- A fixed upright bearing for two stacked, concentric knobs under a microscope's stage; one moves the slide sideways, the other to and fro.
- Heights are from the top of the carriage that holds it: 17 mm thick, with a reamed 8 mm bore.
- Outside it turns a pinion tube with an 8 mm bore, z = -56 to -17. A spring washer, 0.7 high when fitted, pushes the tube up with 30 N and rests on a DIN 6799 clip, size 7, 0.9 thick.
- Inside it turns a 4.96 mm shaft. The shaft's 9 mm pinion starts at z = 1.3; a second spring washer bears on the sleeve's lower end at z = -59.
- A bar passes at z = 1.4, as near as 3.5 mm to the axis.
- Worst load: 0.3 N m applied by one finger at the rim of the lower knob, 23 mm across, centred at z = -65.
- Slow turning by hand, greased. 4,000 a year.

Both knobs turn on this one part, so its outside and its bore must be concentric and smooth. Free-cutting brass C360, turned and reamed, does both.

The outside is 7.96 mm and the bore 5 mm, which gives each moving part 0.04 mm of clearance. In the carriage the diameter grows to 8.04 mm, a press fit over 17 mm. This squeezes the bore there by about 0.02 mm, half of the shaft's clearance, so the bore must be reamed to 5 mm again after pressing.

The 30 N washer pulls the sleeve down through its clip. A 9.5 mm collar on the carriage takes that pull, and the second washer draws the upper pinion down onto it. The collar is 1.2 mm high and so passes under the bar.

One finger pushes the lower knob sideways with 300 / 11.5 = 26 N, 48 mm below the carriage. The tube's section modulus is 42 mm³, so the stress there is 26 x 48 / 42 = 30 MPa, low for brass. At the clip's groove, 7 mm across and 0.95 mm wide, 1 mm of wall remains, but the lever is only 8 mm.

CAD program (build123d, mm):

```python
"""Knob sleeve."""

from build123d import *

MODULE = 0.5
PINION = 16
WAVE = 0.7
KNOBS_LOW = -56
BAR_Z = 5.2
XZ = Plane.XZ


def outline(points):
    """A polygon; a third number rounds that corner."""
    turn = sum(a[0] * b[1] - b[0] * a[1] for a, b in zip(points, [*points[1:], points[0]]))
    with BuildSketch() as sketch:
        Polygon(*[p[:2] for p in (points if turn > 0 else points[::-1])], align=None)
        for x, y, r in [p for p in points if len(p) > 2 and p[2]]:
            fillet(sketch.vertices().sort_by_distance((x, y, 0))[0], r)
    return sketch.face()


def spin(profile, mode=Mode.ADD):
    return revolve(XZ * outline(profile), Axis.Z, mode=mode)


def steps(z, *lengths):
    """Radii along a shaft from z upward: each length is (d, end), or (d, d at the end, end) for a cone."""
    points = []
    for *d, end in lengths:
        points += [p for p in [(d[0] / 2, z), (d[-1] / 2, end)] if p not in points[-1:]]
        z = end
    return points


def broken(line, side, edge=0.25):
    """Breaks the square corners that a tool reaches from an end; side is 1 outside and -1 in a bore."""
    line = [(line[0][0] - side, line[0][1]), *line, (line[-1][0] - side, line[-1][1])]
    points = []
    for k, (a, (r, z), b) in enumerate(zip(line, line[1:], line[2:]), 1):
        for face, land, rest, sense in ((a, b, line[:k], 1), (b, a, line[k + 1:], -1)):
            if face[1] == z and land[0] == r and side * (r - face[0]) > 0.45 and abs(land[1] - z) > 0.9 and all(side * (r - p[0]) > 0 for p in rest) and (side > 0 or len(rest) == 1):
                points += [(r - side * edge, z), (r, z + sense * edge)][::sense]
                break
        else:
            points.append((r, z))
    return points


def turned(outer, inner=None):
    inner = broken(inner, -1) if inner else [(0, outer[0][1]), (0, outer[-1][1])]
    return spin(broken(outer, 1) + inner[::-1])


HOLDER_TOP = 1.4
X_GEAR = (MODULE, PINION, HOLDER_TOP - 0.1, BAR_Z - 0.1, 0)
CLIP_Z = KNOBS_LOW - WAVE
KNOB_SLEEVE_END = CLIP_Z - 2.3

with BuildPart() as p:
    turned(steps(KNOB_SLEEVE_END, (7.96, CLIP_Z - 0.95), (7, CLIP_Z), (7.96, -17), (8.04, 0), (9.5, X_GEAR[2] - 0.1)), steps(KNOB_SLEEVE_END, (5, X_GEAR[2] - 0.1)))

result = p.part
```
